This rail closes the bottom of a drawer opening at the front of a cabinet. It runs between two upright frame members, 22 mm thick and 796 mm apart. Behind it lies the case's 18 mm bottom board, whose top and underside it should continue. The drawer's front, also 22 mm thick, shuts flush with the frame, 2 mm above the rail.

Two levelling feet stand straight below, 355 mm either side of the middle and 11 mm behind the frame's face. The fitter turns them from above with a 4 mm hexagon key while the drawer is out. The access is closed afterwards with bought caps for an 8 mm hole, whose heads are 0.8 mm high. The drawers hang on slides, so the rail carries none of their weight. It is painted. Quantity: 200 a year.

The rail continues the bottom board and fills the frame's thickness, so it is 796 x 18 x 22 mm. I choose beech, because so slim a piece is held at its ends by one dowel each and is also drilled through. The dowel holes are 8 mm wide and 21 mm deep, in the middle of the section.

For the key, two 8 mm holes run straight down through the rail, 355 mm from its middle. They lie on its centreline and leave 7 mm of wood in front and behind. The end of each dowel hole is 18 mm away. The shut drawer front covers the holes, and the caps' heads fit into the 2 mm gap.

It is sawn from planed stock and drilled in a jig.

The model, in OpenSCAD:

```openscad
// Base bottom rail, lying on its back: y runs up the cabinet from the rail's underside, z out of its face from the rail's back.
// FOOT_Y counts from the cabinet's back and is negative towards the front.

$fn = 96;

FRAME_T = 22;
DOWEL_D = 8;
DOWEL_END = 21;
DEPTH = 490;
PLINTH_T = 22;
BLOCK_D = 48;
FOOT_X = 355;
FOOT_Y = PLINTH_T + BLOCK_D / 2 - DEPTH;
KEY_HOLE = 8;  // a capped hole straight over each foot, for the key
BASE_D = 455;
DRAWER_OPENING = 796;
RAIL_H = 18;
eps = 0.01;

module rail(length, height, dowels) {
    difference() {
        translate([-length / 2, 0, 0])
            cube([length, height, FRAME_T]);
        for (end = [1, -1], y = dowels)
            translate([end * (length / 2 - DOWEL_END), y, FRAME_T / 2])
                rotate([0, end * 90, 0])
                    cylinder(d = DOWEL_D, h = DOWEL_END + eps);
    }
}

module make_base_rail() {
    rail(DRAWER_OPENING, RAIL_H, [RAIL_H / 2]);
}

key_z = FRAME_T - BASE_D - FOOT_Y;

difference() {
    make_base_rail();
    for (s = [1, -1])
        translate([s * FOOT_X, -eps, key_z])
            rotate([-90, 0, 0])
                cylinder(d = KEY_HOLE, h = RAIL_H + 2 * eps);
}
```
